- One of four parallel struts that push the moving platen of a 2200 kN clamp shut. Each takes 550 kN of compression along the line between its two pivots.
- Pivots: 581.3 mm apart, parallel. Pins of 90 mm diameter turn in pressed-in bronze bushes, 100 mm outside and 60 mm long.
- At the knee, it runs between two other links with a gap of 61 mm. At the platen, the fork is at least 71 mm wide.
- Motion: swings 34° at the platen and folds about 137° at the knee in every cycle.
- Both bushes need grease from outside, through 6 mm ways.
- 600 a year, for a machine builder with a foundry partner.

This is a short, heavily loaded strut with two precise bores. Flame-cut plate would need a 60 mm slab with most of its faces machined. At 600 a year, a pattern pays, so I use sand-cast ductile iron, parted on the middle plane with 2° of draft.

The eyes are 170 mm across and 60 mm thick. That supports the full bush and leaves 0.5 mm a side in the knee's gap. The wall round each 100 mm bore is 35 mm.

Between the eyes, the web is 48 mm thick and about 153 mm wide, so only the eyes are faced. Six 9 mm holes in the web take screws that hold the casting on the mill's table, clear of both eyes. At a pair of these holes, the stress is 550,000 / (135 × 48) = 85 MPa.

The bores are honed for the bushes. A 6 mm grease way enters each eye from the same long side.

The part in OpenSCAD (millimetres):

```openscad
// Front link.

$fn = 192;
eps = 0.01;

FIXTURE_HOLE = 9;
PIVOT_REAR = [-1860, 440];
PIVOT_FRONT = [-930, 390];
REAR_LINK = 350;
FRONT_LINK = norm(PIVOT_REAR - PIVOT_FRONT) - REAR_LINK;
MID_LINK_T = 60;
WEB_T = 48;
EYE = 170;
PIN = 90;
BUSH_WALL = 5;
GREASE_WAY = 6;
TAPER = 2;  // draft angle, from the parting plane
FLOOR = 4;  // rounds the far edges of the web
FRONT_EYES = [for (x = [0, FRONT_LINK]) [x, 0, EYE, PIN + 2 * BUSH_WALL]];

function spread(start, end, count) =
    [for (k = [0 : count - 1]) start + (end - start) * k / (count - 1)];

// One end of the web above the parting plane: drafted, with a rounded top edge.
module web_end(r, h) {
    u = r - (h - FLOOR) * tan(TAPER) - FLOOR / cos(TAPER);
    steps = 16;
    rotate_extrude()
        polygon([
            [0, 0],
            [r, 0],
            for (k = [0 : steps])
                let (a = TAPER + (90 - TAPER) * k / steps)
                    [u + FLOOR * cos(a), h - FLOOR + FLOOR * sin(a)],
            [0, h]
        ]);
}

// An eye, drafted both ways from the parting plane.
module eye(d, thick) {
    r = d / 2;
    h = thick / 2;
    top = r - h * tan(TAPER);
    rotate_extrude()
        polygon([[0, -h], [top, -h], [r, 0], [top, h], [0, h]]);
}

// A link parted on its middle plane: a web with fixture holes, and eyes [x, y, outside, bore] that are faced and bored.
module cast_link(thick, web, eyes, fixture) {
    difference() {
        union() {
            hull()
                for (e = eyes, s = [0, 1])
                    translate([e[0], e[1], 0])
                        mirror([0, 0, s])
                            web_end(e[2] / 2 - 8, web / 2);
            for (e = eyes)
                translate([e[0], e[1], 0])
                    eye(e[2], thick);
        }
        for (e = eyes)
            translate([e[0], e[1], 0])
                cylinder(d = e[3], h = thick + 2 * eps, center = true);
        for (x = fixture, y = [-50, 50])
            translate([x, y, 0])
                cylinder(d = FIXTURE_HOLE, h = web + 2 * eps, center = true);
    }
}

difference() {
    cast_link(MID_LINK_T, WEB_T, FRONT_EYES, spread(100, FRONT_LINK - 100, 3));
    for (x = [0, FRONT_LINK])
        translate([x, EYE / 2 + eps, 0])
            rotate([90, 0, 0])
                cylinder(d = GREASE_WAY, h = (EYE - PIN) / 2 + 2 * eps);
}
```
